- Stops an operator from setting a wafer-carrier shell into a washer's rotor back to front. One stands on each of six shelves.
- Datum: the wafers' axis, and the shelf's top. "Behind" is toward the rotor's middle.
- The 6 mm steel shelf has an M6 thread 180 mm to one side and 165 mm behind. The shelf ends 189 mm behind; a side plate stands 222 mm from the middle.
- A shell the right way round has a back corner of 130 mm radius, centred 56 mm to the side and 37 mm behind.
- A reversed shell brings its square mouth frame there: 195 mm to each side, from 138 to 166 mm behind, its lower edge 3 mm above the shelf.
- Shells are lifted 22 mm on their way in.
- Polycarbonate shells may touch it and must not be scratched.
- Hot water to 60 °C, surfactant, 120 rpm.
- 180 a year.

The two ends of a shell differ at the corners: the back is round and the mouth is square. A post in the corner lets one pass and blocks the other.

At 30 mm diameter it stays 33 mm clear of the round back. A reversed mouth frame would have to go 16 mm into it, so that shell stops short of its seat.

Height matters because shells come in lifted. The frame's lower edge then travels 3 + 22 = 25 mm above the shelf. The post is 45 mm high, so at that lift a reversed shell still meets it.

I turn it from UHMW-PE bar, which is softer than polycarbonate, takes up hardly any water and sheds little when rubbed. A plain cylinder needs no mould at 180 a year.

The upper edge has a 5 mm chamfer, so a shell meets no sharp corner. It leaves a flat of 20 mm for the screw's 18 mm washer. One 6.6 mm hole runs through the middle for a long M6 screw into the shelf.

The part in FreeCAD (millimetres):

```python
"""Misload post. The origin is on its own axis at the shelf's top, 180 mm to one side of the wafers' axis and 165 mm behind it; z points up."""

import FreeCAD as App
import Part
from FreeCAD import Vector

CLEAR = {3: 3.4, 4: 4.5, 5: 5.5, 6: 6.6, 8: 9, 10: 11, 12: 13.5}  # clearance holes, ISO 273 medium
MISLOAD_D = 30
MISLOAD_H = 45


def round_bar(d, zs):
    return Part.makeCylinder(d / 2, zs[1] - zs[0], Vector(0, 0, zs[0]))


def make_misload_post():
    # it clears a shell's rounded back, but not the square frame of its mouth
    chamfer = 5
    post = round_bar(MISLOAD_D, (0, MISLOAD_H - chamfer))
    tip = Part.makeCone(MISLOAD_D / 2, MISLOAD_D / 2 - chamfer, chamfer, Vector(0, 0, MISLOAD_H - chamfer))
    bore = round_bar(CLEAR[6], (0, MISLOAD_H))
    return post.fuse(tip).cut(bore).removeSplitter()


result = make_misload_post()
Part.show(result)
```
